A small pin locks a robot joint by rising between the teeth of a wheel at 3,000 rpm. It slides in a Ø5 bore 9 mm deep, with a 0.3 mm chamfer at its mouth and a Ø1.5 vent through its floor; from the bore's mouth, the wheel lies 0.5 to 2.0 mm above. Lowered, the pin must be flush with the mouth; it rises 2.2 mm. A spring of Ø3, 12 mm long when free and 0.4 N/mm, stands on the bore's floor and may be squeezed to 7.5 mm. A solenoid's rod with a Ø2 head pushes from above, 0.7 mm off the pin's axis, and its 0.8 g follow the pin up. The gap between teeth lasts 3.5 ms, and a tooth can strike with 1 kN. Plan for 1,800 a year.

The pin must be quick and hard. I turn it from C45, harden it and grind it to Ø4.96, a free sliding fit in its Ø5 bore.

To save weight and make room for the spring, it is hollow: a Ø3.3 bore, 7 mm deep, under a solid top of 1.5 mm. It weighs about 0.8 g. With the rod, an average 1.4 N lifts it 2.2 mm in √(2 × 0.0022 × 0.0016 / 1.4) = 2.2 ms before friction, inside the 3.5 ms gap.

The length of 8.5 mm leaves 0.5 mm to the floor when lowered and 6.3 mm in the bore when raised. At the foot of the mouth's chamfer, 1.55 mm below the middle of the wheel, the tube's bending stress is about 1,000 × 1.55 / 9.6 = 160 MPa. It peaks at some 220 MPa about 1.3 mm deeper, which hardened C45 bears.

The top edge is broken by only 0.1 mm. Raised, the pin stands 0.2 mm above the wheel, so the tooth meets a full flank over its whole thickness.

The model, in FreeCAD:

```python
"""Brake pin. Powered, the solenoid's rod pushes it down into its guide; unpowered, the spring inside it lifts it between the teeth.
z points up from the spring's seat inside the pin, which lies 1.5 mm below the bore's mouth when the pin is lowered."""

import FreeCAD as App
import Part
from FreeCAD import Vector

PLAY = 0.04
PIN_D = 5
PIN_L = 8.5
PIN_BORE = 3.3
PIN_HEAD = 1.5
PIN_EDGE = 0.1

r, end = (PIN_D - PLAY) / 2, PIN_HEAD - PIN_L

pin = Part.makeCylinder(r, PIN_L, Vector(0, 0, end))
pin = pin.makeChamfer(2 * PIN_EDGE, [e for e in pin.Edges if e.CenterOfMass.z < end + 0.01])
pin = pin.makeChamfer(PIN_EDGE, [e for e in pin.Edges if e.CenterOfMass.z > PIN_HEAD - 0.01])

bore = Part.makeCylinder(PIN_BORE / 2, -end, Vector(0, 0, end))

result = pin.cut(bore)
Part.show(result)
```
